- Swings a customer's finger from 1.5° past parallel to 92° open. 3,000 a year. Datum: the pivot, with the jaw parallel to the piston rod.
- Pivot: 4.95 mm pin, which must turn with the jaw and be removable. Side guidance: a slot 12.6 mm wide, open at the side, with its floor 14.5 mm behind the pivot.
- Drive: a 5.95 mm roller in a fork with a 5.9 mm gap. It moves parallel to the rod, 7.75 mm inboard, from 12.4 mm behind the pivot to 7.4 ahead. The fork's cheeks are 6.6 mm high and end 3.3 mm outboard of the roller's axis.
- The 8 mm rod's axis is 21.25 mm inboard.
- Fingers, on the outer face: 10-32 screws 23.5 and 41.5 mm ahead and 8 behind; 3/32 inch dowels 8, 28.5 and 36.5 ahead.
- Torque at parallel: 4.3 N·m opening, 3.5 closing, from 104 and 86 N per jaw along the rod. Double if one jaw blocks.
- Dirt must be kept out around the pivot. A cover 15.3 mm ahead closes the slot's front from the rod's side to 4 mm inboard of the pivot; the gap to it must stay under 2 mm.

At parallel 104 N has to become 4.3 N·m, which with friction asks for a lever near 50 mm. A straight slot passing 5 mm from the pivot and leaning 13.5° to the jaw gives 53 mm there, and still swings the jaw through 90° on the given travel. The slot is 6 mm wide and open at the heel, with a flared mouth, so the jaw slides onto its roller.

The roller's contact calls for hardened, ground flanks, so the jaw is milled from 42CrMo4. The heel is thinned to 5.5 mm to enter the fork. A 5.7 mm radius in those reliefs keeps 1.5 mm of steel round the pivot bore.

The bar is 12.5 x 7 mm and takes the finger screws right through. A round shoulder of 14 mm radius about the pivot follows the cover's edge as the jaw swings, and an M4 set screw through it locks the pin.

The shoulder runs on at full width to 3.5 mm behind the pivot, as a rim from 12 to 14 mm inboard. Without the rim, the reliefs would reach the cover's edge at 73°, and the gap on each side of the tongue would grow from 1.8 to over 5 mm, passing 2 mm just after 76°. The rim holds it to 1.8 mm up to full opening, and clears the fork by 0.5 mm.

The need to keep dirt out isn't fully met: behind the open bar the slot's side stands open by almost 10 mm. The jaw can't close it, and a fixed cover there would stand in the way of a finger screwed on behind the pivot. The lead engineer has to choose: either the user shields this side where dirt flies, or that screw is given up for a cover on the body.

The model, in FreeCAD:

```python
"""Jaw."""

import FreeCAD as App
import Part
from FreeCAD import Vector
from math import atan2, cos, degrees, radians, sin, sqrt, tan

M4 = (4, 0.7, 3.3)
UNF_10 = (4.83, 25.4 / 32, 4.05)  # 10-32 UNF
DRILL_POINT = 140
LEAD_IN, SMALL_LEAD_IN = 0.3, 0.2
EDGE_BREAK = 0.3
JAW_SLOT = 12.6
PIVOT_D = 5
JAW_WIDTH = JAW_SLOT - 0.1
JAW_THICK = 7
JAW_FACE = 4.5
JAW_LENGTH = 47.2
HEEL_LENGTH = 13.5
JAW_CORNER_R = 0.5
SHOULDER_R = 14
SHOULDER_FILLET = 3.5
HEEL_R = 6.5  # the heel swings clear of the rod
TONGUE = 5.5
TONGUE_STEP = 0.5  # ahead of the pivot
TONGUE_FILLET, TONGUE_ROOT_R = 5.7, 0.5  # the fillet leaves a full wall round the pivot bore for the quench
RIM, RIM_END, RIM_R = 2, 3.5, 1.5  # the shoulder runs on behind the pivot as a rim, 0.5 mm clear of the fork
FINGER_HOLES = (23.5, 41.5)  # 10-32 UNF, ahead of the pivot
FINGER_DOWELS = (28.5, 36.5)
HEEL_HOLE, HEEL_DOWEL = -8, 8
JAW_DOWEL_D = 25.4 * 3 / 32  # 3/32 inch dowels
JAW_DOWEL_PILOT = 2.25
HEEL_THREAD, HEEL_DRILL = 4.8, 6.1
HEEL_DOWEL_DEPTH, HEEL_DOWEL_DRILL = 3.5, 4.5
SET_SCREW_ANGLE = 32  # from the jaw, so that a straight key passes the other jaw's tip
JAW_INNER = JAW_FACE - JAW_THICK
CAM_OFFSET = 5  # from the pivot to the slot's line
CAM_ANGLE = 13.5  # between slot and jaw
CAM_NEAR, CAM_FAR = 5, 14.1  # the ends of its flanks along that line; the near one is the grinding run-out
CAM_FLARE, CAM_FLARE_ANGLE = 4, 30  # lead-in for the roller
CAM_WIDTH = 6


def cone_height(d):
    """The height of a drill's point."""
    return d / 2 / tan(radians(DRILL_POINT / 2))


def cam_point(along):
    """(y, z) of a point on the cam slot's middle line, on the jaw."""
    lean = radians(CAM_ANGLE)
    return (-CAM_OFFSET * cos(lean) - along * sin(lean), -CAM_OFFSET * sin(lean) + along * cos(lean))


def corner(y, z):
    """A sharp corner of a profile in the YZ plane."""
    return [Vector(0, y, z)]


def arc(y, z, r, start, end):
    """Start, middle and end of an arc in the YZ plane, with angles from +y towards +z."""
    angles = [radians(a) for a in (start, (start + end) / 2, end)]
    return [Vector(0, y + r * cos(a), z + r * sin(a)) for a in angles]


def profile(*parts):
    """A face bounded by corners and arcs, joined by straight lines."""
    edges = []
    for part, following in zip(parts, parts[1:] + parts[:1]):
        if len(part) == 3:
            edges.append(Part.Arc(*part).toShape())
        if part[-1].distanceToPoint(following[0]) > 1e-6:
            edges.append(Part.LineSegment(part[-1], following[0]).toShape())
    return Part.Face(Part.Wire(edges))


def revolved(points):
    """A solid of revolution about z from (radius, z) points."""
    points = [Vector(r, 0, z) for r, z in points]
    face = Part.Face(Part.makePolygon(points + points[:1]))
    return face.revolve(Vector(0, 0, 0), Vector(0, 0, 1), 360)


def hole_form(d, depth, pilot=None, pilot_depth=None, lead_in=LEAD_IN):
    """A blind hole down from z = 0: chamfered mouth, tapped or reamed length, pilot and drill point."""
    pilot, pilot_depth = pilot or d, pilot_depth or depth
    mouth = [(d / 2 + lead_in, 0), (d / 2, -lead_in)] if lead_in else [(d / 2, 0)]
    step = [(d / 2, -depth), (pilot / 2, -depth)] if pilot < d else []
    return revolved([(0, 0), *mouth, *step, (pilot / 2, -pilot_depth), (0, -pilot_depth - cone_height(pilot))])


def through_form(d, length, lead_in=LEAD_IN):
    """A through hole down from z = 0, chamfered at both ends."""
    return revolved([(0, 0), (d / 2 + lead_in, 0), (d / 2, -lead_in), (d / 2, lead_in - length), (d / 2 + lead_in, -length), (0, -length)])


def facing(form, normal, point):
    """The form at a point, with z along a face's outward normal."""
    form.Placement = App.Placement(point, App.Rotation(Vector(0, 0, 1), normal))
    return form


def jaw_outline():
    """Bar, round shoulder and heel. The shoulder and its rim keep the gap to the cover under 2 mm through the swing."""
    r = JAW_CORNER_R
    fillet_y = JAW_INNER - SHOULDER_FILLET
    fillet_z = -sqrt((SHOULDER_R + SHOULDER_FILLET) ** 2 - fillet_y ** 2)
    meet = degrees(atan2(fillet_z, fillet_y)) + 360
    return profile(
        arc(JAW_FACE - r, HEEL_LENGTH - r, r, 0, 90),
        arc(HEEL_R - SHOULDER_R, HEEL_LENGTH - HEEL_R, HEEL_R, 90, 180),
        arc(0, 0, SHOULDER_R, 180, meet),
        arc(fillet_y, fillet_z, SHOULDER_FILLET, meet - 180, 0),
        arc(JAW_INNER + r, r - JAW_LENGTH, r, 180, 270),
        arc(JAW_FACE - r, r - JAW_LENGTH, r, 270, 360),
    )


def cam_slot(width):
    """A round end, two straight flanks and a flared mouth."""
    flank, flare = CAM_FAR - CAM_NEAR, CAM_FLARE * tan(radians(CAM_FLARE_ANGLE))
    slot = profile(
        arc(0, 0, width / 2, 180, 360),
        corner(width / 2, flank),
        corner(width / 2 + flare, flank + CAM_FLARE),
        corner(-width / 2 - flare, flank + CAM_FLARE),
        corner(-width / 2, flank),
    )
    slot.rotate(Vector(0, 0, 0), Vector(1, 0, 0), CAM_ANGLE)
    slot.translate(Vector(0, *cam_point(CAM_NEAR)))
    return slot


outward = Vector(0, 1, 0)
jaw = jaw_outline().translated(Vector(-JAW_WIDTH / 2, 0, 0)).extrude(Vector(JAW_WIDTH, 0, 0))
rims = [e for e in jaw.Edges if abs(e.CenterOfMass.x) > JAW_WIDTH / 2 - 0.01]
jaw = jaw.makeChamfer(EDGE_BREAK, rims)

# The heel is thinned from both sides to a tongue that enters the driver's fork
rim_y = RIM - SHOULDER_R
relief_y, relief_z = JAW_INNER - 2 * SHOULDER_R, 2 * HEEL_LENGTH - TONGUE_STEP
relief = profile(
    arc(rim_y + RIM_R, RIM_R - TONGUE_STEP, RIM_R, 180, 270),
    arc(JAW_INNER - TONGUE_FILLET, TONGUE_FILLET - TONGUE_STEP, TONGUE_FILLET, 270, 360),
    corner(JAW_INNER, relief_z),
    corner(relief_y, relief_z),
    corner(relief_y, RIM_END),
    arc(rim_y - RIM_R, RIM_END - RIM_R, RIM_R, 90, 0),  # leaves the rim
)
relief = relief.translated(Vector(TONGUE / 2, 0, 0)).extrude(Vector(JAW_WIDTH, 0, 0))
roots = [e for e in relief.Edges if e.CenterOfMass.x < TONGUE / 2 + 0.01]
relief = relief.makeFillet(TONGUE_ROOT_R, roots)
jaw = jaw.cut(relief)
jaw = jaw.cut(relief.mirror(Vector(0, 0, 0), Vector(1, 0, 0)))

# Cam slot and pivot bore
jaw = jaw.cut(cam_slot(CAM_WIDTH).translated(Vector(-JAW_WIDTH, 0, 0)).extrude(Vector(2 * JAW_WIDTH, 0, 0)))
jaw = jaw.cut(facing(through_form(PIVOT_D, JAW_WIDTH), Vector(1, 0, 0), Vector(JAW_WIDTH / 2, 0, 0)))

# Set screw for the pivot pin
screw = radians(SET_SCREW_ANGLE)
jaw = jaw.cut(Part.makeCylinder(M4[0] / 2, SHOULDER_R + 1, Vector(0, 0, 0), Vector(0, -sin(screw), -cos(screw))))

# Tapped holes and dowel holes for the user's fingers
for ahead in FINGER_HOLES:
    jaw = jaw.cut(facing(through_form(UNF_10[0], JAW_THICK), outward, Vector(0, JAW_FACE, -ahead)))
for ahead in FINGER_DOWELS:
    jaw = jaw.cut(facing(through_form(JAW_DOWEL_D, JAW_THICK, SMALL_LEAD_IN), outward, Vector(0, JAW_FACE, -ahead)))
heel_hole = hole_form(UNF_10[0], HEEL_THREAD, UNF_10[2], HEEL_DRILL)
jaw = jaw.cut(facing(heel_hole, outward, Vector(0, JAW_FACE, -HEEL_HOLE)))
heel_dowel = hole_form(JAW_DOWEL_D, HEEL_DOWEL_DEPTH, JAW_DOWEL_PILOT, HEEL_DOWEL_DRILL, SMALL_LEAD_IN)
jaw = jaw.cut(facing(heel_dowel, outward, Vector(0, JAW_FACE, -HEEL_DOWEL)))

result = jaw.removeSplitter()
Part.show(result)
```
